When the drone's cover goes back on, its side screws must find their threads. This piece is fixed inside the cover's wall, stands on the deck and sets the cover's place.

Datum: the centre of a hole in the deck, at the deck's top face. At two of the four places the hole is 5.4 mm round; at the other two it is a slot, 9 × 5.4 mm along the hull, because the plastic cover grows with heat. The sheet there is 2.5 mm thick in all, with 10 mm free below. The cover's inner face stands 12.2 mm outboard of the datum at deck level, and leans in 3° as it rises.

The cover weighs about 1 kg and is lowered by hand, with the holes out of sight. Its M4 screws pass through 5 mm holes, so 0.5 mm of error is allowed. Make 100 a year, for outdoor use.

Finding a hidden hole decides the shape. The peg is 5 mm thick for its first 3 mm, which is more than the sheet's 2.5 mm, and then tapers to 2.5 mm at a depth of 8 mm. The tip still enters when the cover is 1.4 mm off, and once down in a round hole the peg has 0.2 mm of play each way, inside the 0.5 mm that the screws allow.

The foot is 24 mm long and 4 mm thick, and reaches from 5 mm inboard of the hole's centre to the cover's wall. From it a sloping web rises to 14 mm, so the glue gets a face of 24 × 14 mm for a load of about 2.5 N. That face leans 3° like the wall, which keeps the glue line at an even 0.2 mm.

PA12, sintered, takes peg, foot and leaning face in one piece without a mould.

The part in CadQuery (millimetres):

```python
"""Shell rest. Bonded inside the shell. It stands on the deck and sets the height of the thumb screws' holes, and its peg finds the place."""

import math
import cadquery as cq

BOND = 0.2  # glue line
SHELL_WALL = 1.5
SHELL_DRAFT = 3
SKIRT_Z, SKIRT_HALF = -2, 123.7
REST = (24, 14, 4)
REST_PEG = (5, 8)
TRAY_HALF = 116
TRAY_H = 92
FLANGE_HOLE = 11
DECK_T = 1
LIP_Y = TRAY_HALF - FLANGE_HOLE
DECK_TOP = TRAY_H + DECK_T


(long, high, foot), (peg, deep) = REST, REST_PEG


def wall(z):
    return SKIRT_HALF - SHELL_WALL - BOND - (DECK_TOP + z - SKIRT_Z) * math.tan(math.radians(SHELL_DRAFT)) - LIP_Y


rest = (
    cq.Workplane("YZ")
    .polyline([(-peg, 0), (wall(0), 0), (wall(high), high), (wall(high) - 2, high), (0, foot), (-peg, foot)])
    .close()
    .extrude(long / 2, both=True)
)
pin = (
    cq.Workplane("XZ")
    .polyline([(0, 0), (peg / 2, 0), (peg / 2, -3), (peg / 4, -deep), (0, -deep)])
    .close()
    .revolve(360, (0, 0, 0), (0, 1, 0))
)

result = rest.union(pin)
```
